- One of two posts under the beam of an overhead loader; this one also carries the electrical cabinets. 12 a year.
- Datum: the post's axis at its foot, x along the beam, z up.
- A floor plate is welded below at z = 0, and a joint plate above at z = 1,862.85 mm.
- Four cabinet bearers, 76 mm high, are welded to the +x face at z = 171, 771, 951 and 1,716 mm.
- Cables enter from the cabinets on the +x face in two 50 mm bushes, at y = 0, z = 1,541 and 1,621 mm, and go up inside into the beam.
- On the +y face: an air unit with two M6 screws at x = ±55, z = 311 mm, and a 20 mm hose grommet at x = 0, z = 461 mm.
- Loads: cabinets of 170 kg, centred at x = 275, y = 300 mm; in a crash, 5.5 kN along x at the top.
- Room: 220 mm in x and 240 mm in y, between the joint screws.
- Indoors, oily air.

Cables have to climb inside and the load comes from several sides, so the post is a closed square tube, 203.2 mm with a 7.94 mm wall, in S235. It fits between the joint screws.

If the crash load bends it as a free post, the foot sees 5,500 N × 1,863 mm / 372,000 mm³ = 28 MPa. The cabinets add 1,670 N × (275 + 300) mm / 372,000 mm³, about 3 MPa.

The wall is thick enough to hold M6 threads directly, nearly eight turns, so the air unit needs no nuts inside a closed tube.

It is stock tube, sawn square and drilled. Plates and bearers are welded on afterwards, and the post is painted with them.

CAD program (build123d, mm):

```python
"""Drive column."""

from typing import NamedTuple
from build123d import *

TUBE, TUBE_WALL, TUBE_CORNER = 203.2, 7.94, 16  # the stock tube nearest to 200 x 8
BEAM_Z = 1920
PLATE = 19.05
COLUMN_LENGTH = BEAM_Z - 3 * PLATE
CABLE_HOLE = 50
COLUMN_CABLE_Z = (1560, 1640)
AIR_UNIT_Z, AIR_HOSE_Z, AIR_HOLE = 330, 480, 20
TOOTH_H, TOOTH_TIP, TOOTH_ROOT, TOOTH_PLAY = 2.5, 5, 7.2, 0.1
LEAD_IN = 0.5
THREAD_PITCH = {3: 0.5, 4: 0.7, 5: 0.8, 6: 1, 8: 1.25, 10: 1.5, 12: 1.75, 16: 2}
SIDES = {"+X": (1, 0, 0), "-X": (-1, 0, 0), "+Y": (0, 1, 0), "-Y": (0, -1, 0), "+Z": (0, 0, 1), "-Z": (0, 0, -1)}


class Holes(NamedTuple):
    """A line of a hole chart. They start in the face that looks to side and lies at level; points are (y, z), (x, z) or (x, y)."""
    kind: str  # drilled, tapped, reamed, bored, countersunk, grooved or toothed
    side: str
    level: float
    points: list
    d: float
    depth: float
    through: bool = False
    sink_d: float = 0
    sink: float = 0
    pitch: float = 0
    spare: float = 1  # a blind hole is drilled so much deeper than it is reamed

    @property
    def pilot(self):
        """Diameter and depth of the drilling under a thread or a reamed hole."""
        if self.kind == "tapped":
            return round(self.d - self.pitch + 0.01, 1), self.depth + 3 * self.pitch * (not self.through)
        return self.d - (0.3 if self.d <= 13 else 0.5), self.depth + self.spare * (not self.through)

    def at(self, down=0, frame=Location()):
        """The holes' mouths, or places so far down in them, with z pointing out."""
        return seats(self.side, self.level - down * sum(SIDES[self.side]), self.points, frame)

    def seats(self, frame=Location(), above=0):
        """Where the heads of their screws bear."""
        return self.at(self.sink - above, frame)

    def exits(self, frame=Location()):
        """Their far ends, with z pointing out there."""
        return [at * Rot(180, 0, 0) for at in self.at(self.depth, frame)]


def seats(side, level, points, frame=Location()):
    spot = {"X": lambda a, b: (level, a, b), "Y": lambda a, b: (a, level, b), "Z": lambda a, b: (a, b, level)}[side[1]]
    return [frame * Plane(spot(*p), x_dir=(0, 1, 0) if side[1] == "X" else (1, 0, 0), z_dir=SIDES[side]).location for p in points]


def tapped(side, level, points, m, depth, through=False, pitch=0):
    return Holes("tapped", side, level, points, m, depth, through, pitch=pitch or THREAD_PITCH[m])


def drilled(side, level, points, d, depth, through=True):
    return Holes("drilled", side, level, points, d, depth, through)


def grid(a, b, centre=(0, 0)):
    """The corners of a rectangle a by b; two points if one side is 0."""
    return sorted({(centre[0] + i * a / 2, centre[1] + j * b / 2) for i in (-1, 1) for j in (-1, 1)})


def hole_room(h):
    """The room that one hole takes, below z = 0."""
    if h.kind == "toothed":
        with BuildPart() as room:
            with BuildSketch(Plane.YZ):
                Polygon(*tooth_gap(TOOTH_PLAY), align=None)
            extrude(amount=h.d / 2, both=True)
        return room.part
    mouth = [(h.d, 0)]
    if h.sink:
        mouth = [(h.sink_d, 0), (h.sink_d, -h.sink), (h.d, -h.sink)]
    elif h.kind == "countersunk":
        mouth = [(h.sink_d, 0), (h.d, (h.d - h.sink_d) / 2)]
    elif h.kind in ("reamed", "bored"):
        mouth = [(h.d + 2 * LEAD_IN, 0), (h.d, -LEAD_IN)]
    floor = [(0, -h.depth)]
    if h.kind in ("tapped", "reamed") and not h.through:
        floor = [(h.pilot[0], -h.depth), (h.pilot[0], -h.pilot[1]), (0, -h.pilot[1])]
    with BuildPart() as room:
        revolve(turned([(0, 0), *mouth, (h.d, -h.depth), *floor]), Axis.Z)
    return room.part


def drill(chart):
    """Cuts a hole chart into the part that is being built."""
    if chart:
        add([at * room for h in chart.values() for room in [hole_room(h)] for at in h.at()], mode=Mode.SUBTRACT)


def turned(outline):
    """The half section of a turned piece, from (diameter, z) corners."""
    with BuildSketch(Plane.XZ) as section:
        with BuildLine():
            Polyline(*[(d / 2, z) for d, z in outline], close=True)
        make_face()
    return section.sketch


AIR_UNIT_SCREWS = grid(110, 0)
COLUMN_HOLES = {
    "cables": drilled("+X", TUBE / 2, [(0, z - PLATE) for z in COLUMN_CABLE_Z], CABLE_HOLE, TUBE_WALL),
    "air hose": drilled("+Y", TUBE / 2, [(0, AIR_HOSE_Z - PLATE)], AIR_HOLE, TUBE_WALL),
    "air unit": tapped("+Y", TUBE / 2, [(x, AIR_UNIT_Z - PLATE) for x, _ in AIR_UNIT_SCREWS], 6, TUBE_WALL, True),
}


def tube_section(plane):
    with BuildSketch(plane) as section:
        RectangleRounded(TUBE, TUBE, TUBE_CORNER)
        RectangleRounded(TUBE - 2 * TUBE_WALL, TUBE - 2 * TUBE_WALL, TUBE_CORNER - TUBE_WALL, mode=Mode.SUBTRACT)
    return section.sketch


def tooth_gap(play):
    """The outline of a gap for one belt tooth, sunk toward -y from the land."""
    return [(-TOOTH_ROOT / 2 - play, 1), (-TOOTH_ROOT / 2 - play, 0), (-TOOTH_TIP / 2 - play, -TOOTH_H - play), (TOOTH_TIP / 2 + play, -TOOTH_H - play), (TOOTH_ROOT / 2 + play, 0), (TOOTH_ROOT / 2 + play, 1)]


holes = COLUMN_HOLES

with BuildPart() as tube:
    extrude(tube_section(Plane.XY), amount=COLUMN_LENGTH)
    drill(holes)

result = tube.part
```
